Neighbouring zones of a flat vacuum chamber, 2 mm high, have to be closed off from each other while one is at 95% vacuum and the next is open to the air. The barrier crosses the chamber through 12.4 mm gaps in two ribs, 18.95 mm either side of the centreline, and passes round a fixed 5.9 mm sleeve on that line. Soft side seals are laid after it, with their inner faces 84 mm apart. With the two outer ends, each gripper has five such borders, making 1,500 pieces a year.

The barrier is a strip of self-adhesive closed-cell EPDM, 84.6 × 12 × 3 mm. The chamber squeezes it from 3 to 2 mm, so it seals on floor and panel alike.

It is 0.6 mm longer than the space between the side seals. Each seal nips its end by 0.3 mm, which closes the corners.

The 12 mm width leaves 0.2 mm a side in the rib gaps, which keep the strip square. The pressure pushes on it with only 0.095 × 2 × 84 = 16 N, held by the squeeze and the adhesive.

The central hole is 5.9 mm, the sleeve's own size, so the sleeve centres the strip and no air path is left round it. One stroke of a steel-rule die cuts outline and hole.

The model, in CadQuery:

```python
"""Separator. Self-adhesive; its sleeve centres it, and the gaps in the ribs keep it square."""

import cadquery as cq

CHAMBER_W = 94
GASKET_W, GASKET_T = 5, 3  # cellular rubber, squeezed by a third
SEPARATOR_W, SEPARATOR_NIP = 12, 0.3  # stuck down first; the side gaskets are then laid against their ends
SEPARATOR_L = CHAMBER_W - 2 * GASKET_W + 2 * SEPARATOR_NIP
SEAT_D = 6
SLEEVE_D = SEAT_D - 0.1

separator = (
    cq.Workplane("XY")
    .rect(SEPARATOR_W, SEPARATOR_L)
    .circle(SLEEVE_D / 2)
    .extrude(GASKET_T)
)

result = separator
```
